- Holds one twin socket in the front of a power strip and fills 59 mm of its length. Datum: front face, centred.
- Socket: flange 50 x 34 x 2 mm, to lie flush; body 47.9 x 32.4 mm behind it, its corners rounded to 5.7 mm or cut off further. Each end wall has a ramped barb 9 mm wide, its catching face 13.1 mm deep; the two measure 49.1 mm over their tips. It enters from the front.
- Housing: opening 39.1 mm high; track 42 mm high, from 1.2 to 3.6 mm deep; grooves 19.3 to 21 mm from centre, 1.5 mm deeper; then 36.2 mm clear.
- The plates on both sides are 3.5 mm thick and have no overlap of their own. Seams must stay shut if the row loosens by 0.5 mm. Thirteen plates share 0.5 mm of end squeeze.
- A plug, 11.75 mm off centre, pushes with 100 N or pulls with 50 N.
- Needed: 120,000 a year.

The socket has to go in by hand and then hold 50 N, so I mould two snap arms with the plate, in flame-retardant polycarbonate. They are 1.2 mm thick and run from the plate's back to 13 mm depth, leaning in by 0.8 mm to meet the socket's wall. Leaning arms without hooks draw from a two-plate mould with no slide. Passing the barb strains them most halfway down, where it bends them 0.2 mm over 4.75 mm: 1.6%, well under the 4% or so that polycarbonate bears once. At the tip it is 0.6 mm over 9.5 mm, or 1.2%. A pull then presses on their tips: 37 N on the nearer one, over 0.6 x 9 mm, or 7 MPa.

For the push, a seat 2 mm deep leaves a 1.5 mm ledge under the flange, with a 1.2 mm skirt directly behind its long sides.

The plate runs in the track on 2.2 mm tongues. Its rails are 0.04 mm over length and pointed, to take up the squeeze. As neither neighbour overlaps, both ends carry a lip that reaches 1.35 mm behind the next plate.

CAD program (FreeCAD, mm):

```python
"""Outlet carrier."""

import math

import FreeCAD as App
import Part
from FreeCAD import Vector

RAIL_W = 1.1
RAIL_H = 1.5
OUTLET_CARRIER_L = 59
FACE_H, SEAM, EDGE = 38.5, 0.15, 0.3
PLATE_T, TONGUE_T, TONGUE_SPAN, LEAD_IN = 3.5, 2.2, 41.4, 0.3
CRUSH = 0.04  # each plate's pointed rails are so much over its length: the strip's ends squeeze the 13 plates by 0.5, and hold them tight
LAP, LAP_T = 1.5, 1.3  # at each seam a lip of one plate reaches behind the other
SKIRT_W = 35.6
SKIRT_T = 1.2
SKIRT_R = 1
SKIRT_DEPTH = 9
FLANGE_T, FLANGE_R, FLANGE_GAP = 2, 0.5, 0.25
FIT, END_PLAY = 0.2, 0.1  # play across and along the way of a plug
DRAFT = 0.5
LATCH_W = 10
LATCH_T = 1.2
LATCH_DEPTH = 13
BARB = 0.6
LATCH_TIP_W = LATCH_W - 1
OUTLET_FLANGE, OUTLET_PITCH = (50, 34), 23.5
CUP = (22, 30)
CUP_WALL = 1.2
OUTLET_SHELL = (OUTLET_PITCH + CUP[0] + 2 * CUP_WALL, CUP[1] + 2 * CUP_WALL)
RECESS_R = 3
INLET_WALL = 1.7


def octagon(width, height, corner, z):
    """The points of a rectangle with cut corners."""
    x, y = width / 2, height / 2
    return [
        Vector(x, y - corner, z),
        Vector(x - corner, y, z),
        Vector(corner - x, y, z),
        Vector(-x, y - corner, z),
        Vector(-x, corner - y, z),
        Vector(corner - x, -y, z),
        Vector(x - corner, -y, z),
        Vector(x, corner - y, z),
    ]


def frustum(base, end):
    """A solid with flat sides between two outlines."""
    faces = [Part.Face(Part.makePolygon(ring + ring[:1])) for ring in (base, end)]
    for i in range(len(base)):
        side = [base[i - 1], base[i], end[i], end[i - 1], base[i - 1]]
        faces.append(Part.Face(Part.makePolygon(side)))
    solid = Part.Solid(Part.Shell(faces))
    if solid.Volume < 0:
        solid.reverse()
    return solid


def rounded(width, height, radius, rise):
    """A drafted block with round corners, from z = 0 to its narrow end at z = rise."""
    draw = abs(rise) * math.tan(math.radians(DRAFT))
    core = frustum(
        octagon(width, height, radius, 0),
        octagon(width - 2 * draw, height - 2 * draw, radius - draw, rise),
    )
    low, high = (radius, radius - draw) if rise > 0 else (radius - draw, radius)
    up = Vector(0, 0, 1)
    corners = []
    for i, (x, y) in enumerate([(1, 1), (-1, 1), (-1, -1), (1, -1)]):
        centre = Vector(x * (width / 2 - radius), y * (height / 2 - radius), min(0, rise))
        corner = Part.makeCone(low, high, abs(rise), centre, up, 90)
        corner.rotate(centre, up, 90 * i)
        corners.append(corner)
    return core.multiFuse(corners).removeSplitter()


def pointed(width, height, rise):
    """A drafted block whose corners lead in, from z = 0 to its narrow end at z = rise."""
    draw = abs(rise) * math.tan(math.radians(DRAFT))
    return frustum(
        octagon(width, height, LEAD_IN, 0),
        octagon(width - 2 * draw, height - 2 * draw, LEAD_IN - (2 - math.sqrt(2)) * draw, rise),
    )


def plate(length):
    """A front plate, its face at z = 0, with a tongue and a rail for each of the housing's tracks; their ends lead in."""
    lip = PLATE_T - TONGUE_T
    body = pointed(length - SEAM, TONGUE_SPAN, PLATE_T).translated(Vector(0, 0, -PLATE_T))
    outline = [
        (-length, lip),
        (-length, -lip),
        (-length / 2 - 2 * LEAD_IN, -lip),
        (-length / 2, -lip - 2 * LEAD_IN),
        (-length / 2 + 2 * LEAD_IN, -lip),
        (length / 2 - 2 * LEAD_IN, -lip),
        (length / 2, -lip - 2 * LEAD_IN),
        (length / 2 + 2 * LEAD_IN, -lip),
        (length, -lip),
        (length, lip),
        (-length, lip),
    ]
    for s in (1, -1):
        wire = Part.makePolygon([Vector(x, s * FACE_H / 2, z) for x, z in outline])
        step = Part.Face(wire).extrude(Vector(0, s * PLATE_T, 0))
        body = body.cut(step)
    body = body.removeSplitter()
    front = max(body.Faces, key=lambda face: face.CenterOfMass.z)
    body = body.makeChamfer(EDGE, front.Edges)
    for s in (1, -1):
        rail = pointed(length + CRUSH, RAIL_W, -RAIL_H)
        rail.translate(Vector(0, s * (TONGUE_SPAN - RAIL_W) / 2, -PLATE_T))
        body = body.fuse(rail)
    return body.removeSplitter()


def skirted(length, skin, lips):
    """A front plate that is stiffened by a skirt behind it, and is skin thick within that.
    At the ends in lips (-1, 1) a lip stands out from the skirt; at the others the skirt stands back for the neighbour's."""
    end = (length - SEAM) / 2
    left, right = (end if s in lips else end - LAP - FIT for s in (-1, 1))
    middle = (right - left) / 2
    skirt = rounded(left + right, SKIRT_W, SKIRT_R + SKIRT_T, PLATE_T - SKIRT_DEPTH)
    skirt.translate(Vector(middle, 0, -PLATE_T))
    body = plate(length).fuse(skirt).removeSplitter()
    root = end - SKIRT_R - SKIRT_T
    lip = [(root, 0), (end, 0), (end, -END_PLAY), (end + LAP, -LEAD_IN), (end + LAP, -LAP_T), (root, -LAP_T)]
    reach = SKIRT_W / 2 - FIT
    for s in lips:
        points = [Vector(s * x, -reach, z - PLATE_T) for x, z in lip]
        wire = Part.makePolygon(points + points[:1])
        body = body.fuse(Part.Face(wire).extrude(Vector(0, 2 * reach, 0))).removeSplitter()
    hollow = rounded(
        left + right + SEAM - 2 * SKIRT_T, SKIRT_W - 2 * SKIRT_T, SKIRT_R, SKIRT_DEPTH - skin
    )
    hollow.translate(Vector(middle, 0, -SKIRT_DEPTH))
    return body.cut(hollow).removeSplitter()


length = OUTLET_CARRIER_L
flange = OUTLET_FLANGE
shell = OUTLET_SHELL
lips = [-1, 1]

root = shell[0] / 2 + BARB + FIT
flange_seat = rounded(*(v + 2 * FLANGE_GAP for v in flange), FLANGE_R + FLANGE_GAP, -FLANGE_T)
width, height = (v + 2 * FIT for v in shell)
window = Part.makeBox(width, height, PLATE_T - FLANGE_T, Vector(-width / 2, -height / 2, -PLATE_T))
window = window.makeFillet(
    RECESS_R + INLET_WALL, [edge for edge in window.Edges if edge.BoundBox.ZLength > 1]
)
latch_gap = Part.makeBox(
    2 * root, LATCH_W, PLATE_T - FLANGE_T, Vector(-root, -LATCH_W / 2, -PLATE_T)
)
frame = skirted(length, PLATE_T, lips).cut(flange_seat).cut(window).cut(latch_gap).removeSplitter()

for s in (1, -1):
    sections = []
    for x, w, z in (
        (s * (root + LATCH_T / 2), LATCH_W, -PLATE_T),
        (s * (shell[0] + LATCH_T) / 2, LATCH_TIP_W, -LATCH_DEPTH),
    ):
        points = [
            Vector(x - LATCH_T / 2, -w / 2, z),
            Vector(x + LATCH_T / 2, -w / 2, z),
            Vector(x + LATCH_T / 2, w / 2, z),
            Vector(x - LATCH_T / 2, w / 2, z),
        ]
        sections.append(Part.makePolygon(points + points[:1]))
    latch = Part.makeLoft(sections, True)
    frame = frame.fuse(latch).removeSplitter()

result = frame
Part.show(result)
```
